- Body of an electric cylinder: it joins the front cap to the bearing block and guides the piston between them.
- Datum: the cylinder's axis. The end faces are 380 mm apart.
- Each end takes a spigot of 67.94 mm, 5 mm long, with an O-ring, and four M8 screws on a 56.5 mm square that reach 17 mm in.
- The piston has slit guide rings for a 63 mm bore. It enters from the rear with the rings sprung open.
- Two blocks on the piston, above and below, 9.8 mm wide and reaching 33.2 mm from the axis, stop it turning.
- Drop-in switches on the sides need slots with a 5.2 mm mouth, 6.5 wide and 4.5 deep.
- A 16 mm push-in plug at mid-length, on one side, gives access for greasing.
- Loads: 3,002 N along the axis, both ways; 5.6 N m of twist.
- Room: inside the 75 mm square caps.
- 400 a year; one shaping tool is affordable.

Bore, grooves and switch slots all run the full length, so one extrusion die makes them together. In 6063-T6 the section is 74 mm square, half a millimetre inside the caps on each side.

- The grooves are 10 mm wide with their floors at 33.5 mm. That leaves the blocks 0.1 mm a side and 3.5 mm of wall outside.
- Four 6.8 mm ports are extruded at tapping size, so the ends only need M8 threads, 20 mm deep.
- Both ends are bored to 68 mm, 5.5 mm deep, with a chamfer for the O-ring. The wall there is about 2 mm at its thinnest, beside the slots and screw threads.
- Behind the rear seat a 30 degree taper, 1.5 mm a side, closes the guide rings as the piston goes in.
- The grease hole is drilled through one side only. Both guide rings cross its edge in the bore on every full stroke, and a sharp one would shave them, so it is rounded by 0.5 mm before the barrel is anodised. That leaves 5 mm of straight hole for the plug, which is 4.5 mm long.

Peak thrust over the 1,450 mm² left at the seats is 2.1 MPa, so features set the walls, not strength. The barrel is anodised.

The model, in build123d:

```python
"""Barrel 75. The cylinder's axis is z, from the front end face at z = 0 to the rear; y is up, and the grease hole is on the -x side."""

import math
from build123d import *

TAP_DRILL = {3: 2.5, 4: 3.3, 5: 4.2, 6: 5, 8: 6.8}
EDGE = 0.5  # broken edges and lead-ins
PILOT_PLAY = 0.06  # off every spigot's diameter
SPIGOT_LENGTH = 5  # of cap and block in the barrel
SEAT_DEPTH = 5.5
BORE_LEAD_IN = 1.5  # a side, at the barrel's rear end, where the piston goes in
BORE_RAMP = BORE_LEAD_IN / math.tan(math.radians(30))
FRONT_SQUASH, REAR_SQUASH = 3, 4  # the polyurethane stop rings give a third of their length before metal meets metal
SEAL_SEAT = 5
PISTON_BODY, PISTON_PLAY = 40, 0.8
MAGNET_AT = 31.5
SLIDER_GAP = 0.3
NUT_FLANGE, NUT_ANGLES = 10, (45, 90, 135, 225, 270, 315)  # ball nut with the flange of DIN 69051 form B, of the make that has its grease port in a flat
RETAINER_NOSE = 2
RETAINER_PROUD = 3
SLOT_MOUTH = 5.2
SLOT_WIDTH, SLOT_DEPTH, SLOT_LIP = 6.5, 4.5, 1.3  # the usual T-slot for cylinder switches (slot 8), on both frames
SWITCH_OFFSET = 5  # beyond the magnet at each end of the stroke: a switch trips just past that end, and stays tripped up to the stop ring


class Frame:
    """The sizes of one frame: the first of each pair is frame 75, the second frame 56."""

    def __init__(f, column):
        def pick(*pair):
            return pair[column]

        # Caps and barrel
        f.width, f.corner = pick(75, 56), pick(6.5, 5)
        f.cap_length = pick(39, 28)  # front cap and bearing block alike
        # Frame 75 takes the flanges and feet of ISO 15552, size 63 (boss 45 d11, M8 on 56.5); frame 56 lies between two ISO sizes and takes the maker's own
        f.boss, f.boss_length = pick(44.85, 35.85), pick(14, 10)
        f.bolt, f.bolt_square = pick(8, 6), pick(56.5, 42)
        f.sleeve_head, f.sleeve_shank, f.sleeve_socket = pick(20, 15), pick(35, 25), pick(4, 3)
        f.sleeve_sunk = 1
        f.barrel, f.barrel_corner, f.barrel_length = pick(74, 55), pick(10, 8), pick(380, 278)
        f.barrel_thread = pick(20, 16)
        f.bore, f.seat = pick(63, 45), pick(68, 49)  # the profile is ordered with its bore to H11
        f.track, f.track_floor = pick(10, 9), pick(33.5, 24)  # anti-rotation grooves in the bore
        f.slot_at = pick(18.5, 14)
        f.plug_head, f.plug_hole, f.plug_length = pick(19, 14), pick(16, 11), pick(4.5, 4)
        f.breather_at, f.breather_flats, f.breather_height = pick(29, 21), pick(9, 7), pick(5, 4)
        f.breather, f.breather_thread = pick(6, 5), pick(8, 7)

        # Rod and its guide
        f.stroke = pick(300, 200)
        f.spare = pick(8, 7)  # from each end of the stroke to its stop ring; full speed with the payload going down takes 7.3 and 5.5 to stop
        f.rod, f.rod_out = pick(32, 25), pick(37, 27)
        f.rod_bore = pick(24, 17)
        f.fitting_length, f.flats, f.flats_length = pick(19, 14), pick(27, 21), pick(9, 7)
        f.eye, f.eye_pitch, f.eye_depth = pick(16, 12), pick(1.5, 1.25), pick(20, 14)  # takes a male rod end to ISO 12240-4
        f.stub, f.stub_length = pick(26, 20), pick(26, 18)  # the fitting's thread in the rod
        f.tail, f.tail_length, f.tail_bore = pick(27, 20), pick(22, 17), pick(21, 14)  # the piston's; short, but the peak thrust shears it by only 5 MPa
        f.wiper, f.wiper_length = pick(40, 32), 5
        f.bush, f.bush_length = pick(36, 28), pick(30, 20)  # wrapped bush to ISO 3547, in an H7 seat
        f.front_ring, f.front_ring_bore = pick(56, 42), pick(47, 35)

        # Piston, ball screw and bearings
        f.nose, f.nose_length, f.vent = pick(42, 30), pick(6, 4), pick(3, 2)
        f.slider_floor = pick(27.5, 19.5)
        f.air_hole, f.air_hole_at = 3.8, pick(24.5, 17)  # through the piston
        f.screw = pick(20, 12)
        f.nut, f.nut_length, f.nut_flange, f.nut_flats = pick(36, 24), pick(48, 42), pick(58, 40), pick(44, 30)
        f.nut_circle, f.nut_screw, f.nut_screw_length = pick(47, 32), pick(6, 4), pick(20, 18)
        f.tip, f.tip_groove, f.clip, f.support_length = pick(12, 8), pick(11.5, 7.6), pick(1, 0.8), pick(10, 6)  # DIN 471
        f.support_flute = pick(6, 3)
        f.rear_ring, f.throat = pick(35, 24), pick(24, 16)  # the ring's bore is that of the wall behind it
        f.journal, f.bearing, f.bearing_width = pick(15, 8), pick(35, 22), pick(11, 7)  # 7202 B and 708 A; the journals lie under the raceways' roots of 17 and 9.9
        f.abutment = pick(29, 17.5)  # bore of the nose that clamps the outer rings
        f.spacer, f.spacer_length = pick(20, 14), pick(10, 9)
        f.shaft_seal = pick(28, 22)
        f.retainer, f.retainer_circle = pick(54, 42), pick(44, 34)
        f.retainer_screw, f.retainer_screw_length = pick(4, 3), pick(12, 10)
        f.locknut, f.locknut_width, f.locknut_screw = pick(25, 16), pick(8, 7), pick(4, 3)  # M15 x 1 and M8 x 1
        f.drive, f.drive_at, f.drive_length = pick(12, 6), pick(12.5, 11), pick(28, 11)  # from the block's rear face
        f.kit_efficiency, f.idle = pick(0.97, 1), pick(0.25, 0.12)  # of belt or coupling; N m that the preloaded nut, the bearings and the lips drag

        # Servo motor, from its flange's face rearward
        f.motor, f.motor_flat, f.motor_flute = pick(66, 50), pick(21, 15), pick(8, 7)
        f.motor_ear, f.motor_flange, f.motor_stator = pick(8, 6), pick(24, 17), pick(100, 73)
        f.motor_shield, f.motor_brake, f.motor_length = pick(110, 81), pick(153, 113), pick(196, 145)
        f.motor_square, f.rim_screw_at = pick(67.5, 55), pick(18, 13.5)
        # Servo flanges and shaft ends as in IEC 60072: pilot 60, circle 75, shaft 14 x 30 (70 class); pilot 40, circle 63, shaft 9 x 20 (55 class)
        f.motor_circle, f.motor_screw, f.motor_screw_length = pick(75, 63), pick(5, 4), pick(20, 16)
        f.tie, f.tie_at = pick(3, 2.5), pick((29, 16), (22.2, 11))
        f.power_at, f.signal_at = pick(84, 63), pick(172, 129)
        f.elbow, f.elbow_foot, f.elbow_height, f.elbow_reach = pick(22, 16.5), pick(26, 20), pick(28, 21), pick(35, 26)
        f.motor_pilot, f.shaft, f.shaft_length = pick(60, 40), pick(14, 9), pick(30, 20)
        f.motor_bore, f.rotor, f.end_turns = pick(58, 44), pick(35, 26), pick(9, 7)
        f.motor_journal, f.motor_bearing, f.motor_bearing_width = pick(15, 10), pick(32, 22), pick(9, 6)  # 6002 and 6900
        f.motor_bearing_at = pick(5, 4)
        f.brake_length, f.brake_plate = pick(20, 15), pick(4, 3)
        f.board_at = f.motor_brake + pick(10, 8)
        f.lead_hole, f.power_lead, f.thin_lead = pick(13, 10), pick(3, 2), pick(1.5, 1.2)
        f.watts, f.torque, f.brake_torque = pick(600, 300), pick(1.91, 0.95), pick(3, 1.5)  # N m

        # Stations along the cylinder, from the front cap's face, with the rod retracted
        f.barrel_end = f.cap_length + f.barrel_length
        f.block_end = f.barrel_end + f.cap_length
        f.cap_end = f.cap_length + SPIGOT_LENGTH
        f.piston_at = f.cap_end + FRONT_SQUASH + f.spare + f.stroke
        f.nut_at = f.piston_at + PISTON_BODY
        f.rear_ring_proud = f.nut_screw + REAR_SQUASH  # the heads of the nut's screws stay clear of the block
        f.well_floor = f.nut_at + NUT_FLANGE + f.spare + f.rear_ring_proud
        f.rod_length = f.rod_out + f.piston_at - f.nose_length
        f.locknut_at = f.block_end + RETAINER_PROUD
        f.bearings_end = f.locknut_at - f.spacer_length
        f.bearings_at = f.bearings_end - 2 * f.bearing_width  # the ball screw's shoulder
        f.screw_tip = f.cap_end - f.nose_length - f.tail_length - EDGE  # where the ball thread ends
        f.home_switch = f.piston_at + MAGNET_AT + SWITCH_OFFSET
        f.end_switch = f.piston_at + MAGNET_AT - f.stroke - SWITCH_OFFSET
        f.shaft_seal_at = f.locknut_at - SEAL_SEAT
        f.bush_at = f.wiper_length - f.boss_length + 2

        # Sizes and patterns that follow
        f.spigot = f.seat - PILOT_PLAY
        f.piston = f.bore - PISTON_PLAY
        f.recess = f.nose + 2  # room ahead of the piston's nose at full stroke
        f.well = f.nut_flange + 2  # takes the nut's flange and its screws at the other end
        f.register = f.tail + 0.5  # the rod's bore on the piston's pilot
        f.pocket_floor = PISTON_BODY + NUT_FLANGE - f.nut_length - 1
        f.sleeve_seat = f.sleeve_head + f.sleeve_sunk
        f.slider_height = f.track_floor - SLIDER_GAP - f.slider_floor
        f.retainer_length = f.spacer_length - RETAINER_NOSE
        f.retainer_sunk = f.retainer_screw + EDGE
        f.bolts = grid(f.bolt_square, f.bolt_square)
        f.nut_holes = polar(f.nut_circle, NUT_ANGLES)
        f.retainer_holes = polar(f.retainer_circle, (45, 135, 225, 315))
        f.motor_holes = polar(f.motor_circle, (45, 135, 225, 315))
        f.air_holes = polar(2 * f.air_hole_at, (0, 180))
        f.support = f.rod_bore - 0.4
        f.support_flutes = polar(f.support + f.support_flute / 2, (45, 135, 225, 315))
        a, b = f.tie_at
        f.ties = [(a, b), (-b, a), (-a, -b), (b, -a)]


def grid(across, up):
    return [(-across / 2, -up / 2), (across / 2, -up / 2), (across / 2, up / 2), (-across / 2, up / 2)]


def polar(circle, angles):
    return [(circle / 2 * math.cos(math.radians(a)), circle / 2 * math.sin(math.radians(a))) for a in angles]


F75, F56 = Frame(0), Frame(1)
HIGH = (Align.CENTER, Align.CENTER, Align.MAX)


def contour(*corners):
    """Points (radius, z) of a closed turned contour through corners (diameter, z) or (diameter, z, chamfer)."""
    spots = [Vector(c[0] / 2, c[1]) for c in corners]
    points = []
    for k, corner in enumerate(corners):
        if len(corner) == 2:
            points.append(spots[k])
        else:
            points += [spots[k] + (near - spots[k]).normalized() * corner[2] for near in (spots[k - 1], spots[(k + 1) % len(spots)])]
    return [(round(p.X, 4), round(p.Y, 4)) for p in points]


def half_section(points):
    """The sketch that a turned piece is revolved from."""
    with BuildSketch(Plane.XZ) as section:
        with BuildLine():
            Polyline(*points, close=True)
        make_face()
    return section.sketch


def on_side(x, z):
    """A place on a face that looks to -x, or to +x where x is positive; its z axis points out of the metal."""
    return Location((x, 0, z), (0, math.copysign(90, x), 0))


def facing_front(points, z):
    """Places on a face that looks to -z."""
    return [Location((x, y, z), (180, 0, 0)) for x, y in points]


def facing_rear(points, z):
    return [Location((x, y, z)) for x, y in points]


def barrel_section(f):
    """The extrusion: bore with two anti-rotation grooves, four screw ports, two switch slots on each side."""
    with BuildSketch() as section:
        RectangleRounded(f.barrel, f.barrel, f.barrel_corner)
        Circle(f.bore / 2, mode=Mode.SUBTRACT)
        RectangleRounded(f.track, 2 * f.track_floor, EDGE, mode=Mode.SUBTRACT)
        with Locations(*grid(f.barrel, 2 * f.slot_at)):
            Rectangle(2 * SLOT_LIP, SLOT_MOUTH, mode=Mode.SUBTRACT)
        with Locations(*grid(f.barrel - SLOT_LIP - SLOT_DEPTH, 2 * f.slot_at)):
            RectangleRounded(SLOT_DEPTH - SLOT_LIP, SLOT_WIDTH, EDGE, mode=Mode.SUBTRACT)
        fillet([v for v in section.vertices() if abs(v.X) > f.barrel / 2 - 0.01 and abs(v.Y) < f.slot_at + SLOT_MOUTH], EDGE)
        with Locations(*f.bolts):
            Circle(TAP_DRILL[f.bolt] / 2, mode=Mode.SUBTRACT)
    return section.sketch


a, b = F75, F56
f = a

with BuildPart() as barrel:
    extrude(barrel_section(f), f.barrel_length)
    for face, way in ((0, 1), (f.barrel_length, -1)):  # bored seats for the spigots, with a lead-in for the O-rings
        floor = face + way * SEAT_DEPTH
        revolve(half_section(contour((0, face), (f.seat + 2 * EDGE, face), (f.seat, face + way * EDGE), (f.seat, floor), (0, floor))), Axis.Z, mode=Mode.SUBTRACT)
    with Locations((0, 0, f.barrel_length - SEAT_DEPTH)):  # closes the guide rings as the piston goes in
        Cone(f.bore / 2, f.bore / 2 + BORE_LEAD_IN, BORE_RAMP, align=HIGH, mode=Mode.SUBTRACT)
    with Locations(*facing_front(f.bolts, 0), *facing_rear(f.bolts, f.barrel_length)):
        Cylinder(f.bolt / 2, f.barrel_thread, align=HIGH, mode=Mode.SUBTRACT)
    with Locations(on_side(-f.barrel / 2, f.barrel_length / 2)):  # grease hole
        Cylinder(f.plug_hole / 2, f.barrel / 2, align=HIGH, mode=Mode.SUBTRACT)
    rim = barrel.edges().filter_by_position(Axis.X, -f.bore / 2 - 0.01, -f.bore / 2 + 2)
    rim = rim.filter_by_position(Axis.Z, f.barrel_length / 2 - f.plug_hole, f.barrel_length / 2 + f.plug_hole)
    fillet(rim, EDGE)  # the guide rings cross the grease hole's edge in the bore

result = barrel.part
```
